The body of a 3-tonne hand chain hoist hangs from its top yoke on a single cross pin, which carries one fall of the load chain: 14.7 kN at the rating and 23.5 kN at 160% of it. The pin spans two 5 mm steel plates that stand 40 mm apart, with a 20 mm hole in the first and a 22 mm hole in the second, and passes through the yoke between them, which is 38.6 mm wide, has a 22.5 mm bore and swings 14 degrees as load comes on. It is pushed in from the second plate's side, after which a 2 mm sheet cover with a 20.5 mm hole is bolted flat against that plate; the pin must stay put without tools or loose pieces, in damp and dust, and 3,000 are needed a year.

Two shoulders keep this pin in place, so it needs no clip, thread or head. The middle is 21.8 mm thick and passes the second plate and the yoke, but not the first plate's 20 mm hole. There it steps down to 19.8 mm and stops against the plate's inner face. The other end steps down too, and the cover closes over that shoulder with 0.2 mm of play. A short end shows through the cover's hole.

Bending is worst if the yoke bears only at the middle. Between plate centres 45 mm apart, 23.5 kN x 45 / 4 gives 264 N m, or 260 MPa in the 21.8 mm section. The thin plates matter as well: the pin's 0.5 mm end chamfer lies inside the first, which so takes 11.8 kN on 4.5 x 19.8 mm, about 132 MPa.

I use 42CrMo4 hardened to 36 HRC. It stays well below yield and resists the rubbing of the swinging yoke. With only round steps and chamfers, the pin is turned from bar.

The part in CadQuery (millimetres):

```python
"""Hook pin. Trapped between the first plate and the sheet cover; z runs from midway between the plates toward the cover."""

import cadquery as cq

GAP, PLATE_T = 40, 5
FACE = GAP / 2 + PLATE_T
HOOK_PIN_D = 22
HOOK_PIN_END = 20
PLAY = 0.2
GEAR_COVER_T = 2

body = (
    cq.Workplane("XY")
    .workplane(offset=-GAP / 2)
    .circle((HOOK_PIN_D - PLAY) / 2)
    .extrude(GAP / 2 + FACE - PLAY)
)

# The thinner ends are one chamfered shaft running through the body
result = (
    cq.Workplane("XY")
    .workplane(offset=-FACE)
    .circle((HOOK_PIN_END - PLAY) / 2)
    .extrude(2 * FACE + GEAR_COVER_T + 0.5)
    .faces("<Z or >Z")
    .edges()
    .chamfer(0.5)
    .union(body)
)
```
